Three small clamps hold a resolver on the back of a motor and let it be turned to its zero before they are tightened; 6,000 are used a year. The resolver's flange is 47 mm across and sits in a recess, so that its top lies 3 mm above the face that the clamps stand on; above the flange its shell measures 43 mm. The M3 x 10 screws, with 5.6 mm heads, stand at a radius of 26.5 mm from the resolver's axis in threads 7 mm deep, and nothing limits the clamps outward or upward.

A round, stepped washer works in any position, so nobody has to line it up while the resolver is being turned. It is turned from 303 bar, foot first, and parted off.

The foot is 5.6 mm across. Its edge comes to a radius of 23.7 mm and clears the flange by 0.2 mm. The rim is 9.5 mm across and reaches in to 21.75 mm: it laps the flange by 1.75 mm and stays 0.25 mm off the shell.

The foot is 2.8 mm high where the flange stands 3 mm proud. The rim therefore meets the flange first. It does so on one side only, 3 mm from the screw's axis, so the clamp tips by about 2° until the far edge of the foot, 2.8 mm from that axis, stands on the face. The flange then gets 2.8 / 5.8, or about half, of the screw's force, and the foot takes the rest.

The rim is 2 mm thick. With the 4.8 mm total height and the 0.2 mm gap, the screw has 5 mm of thread. The bore is 3.2 mm, so the clamp can hardly shift toward the shell.

The part in CadQuery (millimetres):

```python
"""Resolver clamp."""

import cadquery as cq

SEAT_BOSS_END = 151
RESOLVER_Z = 149
RESOLVER_FLANGE_L = 5
CLAMP_D = 9.5
CLAMP_FOOT_D = 5.6
CLAMP_BORE = 3.2
CLAMP_T = 2
CLAMP_BITE = 0.2  # the foot is short by so much, so that the rim bears on the resolver's flange first
CLAMP_Z = SEAT_BOSS_END + CLAMP_BITE
CLAMP_FOOT = RESOLVER_Z + RESOLVER_FLANGE_L - CLAMP_Z

result = (
    cq.Workplane("XY")
    .circle(CLAMP_FOOT_D / 2)
    .extrude(CLAMP_FOOT)
    .faces(">Z")
    .workplane()
    .circle(CLAMP_D / 2)
    .extrude(CLAMP_T)
    .faces(">Z")
    .workplane()
    .hole(CLAMP_BORE)
)
```
